Design the mount for a small sampling winch on the deck of a survey vehicle; ten a year.

The gear motor lies level and is held by its face, which is the datum, with its shaft's axis. It has a 32 mm pilot, 3 mm long, and four M5 threads on a 48 mm circle, at 45 degrees to the vertical. Its body is up to 66 mm across and reaches 270 mm back from the face; it weighs 2.9 kg. In front, the spool starts 13 mm from the face; its middle is at 38 mm.

Below is a 32 mm square deck tube with corners of 4 mm radius, parallel to the shaft. Its top is 84 mm under the axis, and its centreline 20 mm forward. It has two sleeved 9 mm holes, 32 and 62 mm behind the face.

The line leaves the spool rearward, 37 degrees above level, and can pull 400 N, with up to 15 N m on the shaft. Everything gets wet and muddy.

A motor face above a flat tube asks for an angle bracket, and at ten a year a laser-cut sheet with one fold is the cheapest way to get one. I use 5 mm 5052-H32, which folds well at a 7.5 mm inside radius and needs no coating here.

The bracket is 70 mm wide. Its foot runs back under the motor, so the spool side stays free. The upright takes up 5 of the 13 mm before the spool and leaves 8 mm clear.

The line's upward part, 239 N, acts 35 mm from the upright: 8.5 N m. The motor's weight, about 137 mm behind the upright, adds 3.9 N m the same way. On a section modulus of 292 mm³ that is 42 MPa, and about 55 with the twist from the level part. That part, 321 N at 84 mm, and the shaft's 15 N m try to tip the bracket off the tube. Bolts 12 mm from the edge of its flat top hold about 1.7 kN each.

The foot works hardest, just ahead of the first bolt. The line's upward part, 70 mm away, and the motor's weight bend it with 19.7 N m, or 67 MPa, and the tipping moment of 42 N m twists it, for 75 MPa of shear. Together that is about 146 MPa. 5052-H32 typically yields at 193, but is only guaranteed to 159, which leaves a margin of 1.1. That is too little for a line that can snag, so the sheet must go from the 5 mm drawn here to 6. The foot then has 47 MPa of bending and 53 MPa of shear, together about 103, and a margin of 1.5. The spool still has 7 mm clear, and the heads of the motor's screws take 5 of them.

The pilot hole is 32.3 mm, so the motor centres itself.

The part in build123d (millimetres):

```python
"""Winch bracket. The winch's axis is X, and the motor's face lies at x = 0."""

from math import cos, radians, sin
from build123d import *

TOP_Z = 912
DECK_BAR = 32
DECK_BAR_Y = -520
WINCH_Y = -500
WINCH_Z = 1012
WINCH_X = 38
WINCH_PCD = 46
WINCH_BRACKET_T, WINCH_BRACKET_W, WINCH_FOOT, WINCH_SCREW_X = 5, 70, 80, (70, 100)
AUX_PILOT_D = 32
CLEAR = {3: 3.4, 4: 4.5, 5: 5.5, 6: 6.6, 8: 9, 10: 11, 12: 13.5, 16: 17}
DECK_BAR_TOP = TOP_Z + DECK_BAR / 2
DOWN = (Align.CENTER, Align.CENTER, Align.MAX)
CUT = Mode.SUBTRACT


def circle(pcd, count, start=0):
    return [(pcd / 2 * cos(radians(start + 360 * k / count)), pcd / 2 * sin(radians(start + 360 * k / count))) for k in range(count)]


def holes(plane, spots, d, depth=None):
    with Locations(plane), Locations(*spots):
        Cylinder(d / 2, depth or 2000, align=DOWN if depth else Align.CENTER, mode=CUT)


def folded(points, t, r, plane):
    """The section of a folded sheet whose middle line runs through the points; r is the inner radius."""
    with BuildSketch(plane) as strip:
        with BuildLine():
            FilletPolyline(*points, radius=r + t / 2)
        trace(line_width=t)
    return strip.sketch


t, low = WINCH_BRACKET_T, DECK_BAR_TOP - WINCH_Z + WINCH_BRACKET_T / 2
with BuildPart() as bracket:
    extrude(folded([(-t / 2, WINCH_BRACKET_W / 2), (-t / 2, low), (WINCH_FOOT, low)], t, 1.5 * t, Plane.XZ), WINCH_BRACKET_W / 2, both=True)
    fillet(bracket.edges().filter_by(Axis.X).group_by(Axis.Z)[-1], 20)
    holes(Plane.YZ, [(0, 0)], AUX_PILOT_D + 0.3)
    holes(Plane.YZ, circle(WINCH_PCD + 2, 4, 45), CLEAR[5])
    holes(Plane.XY, [(x - WINCH_X, DECK_BAR_Y - WINCH_Y) for x in WINCH_SCREW_X], CLEAR[8])

result = bracket.part
```
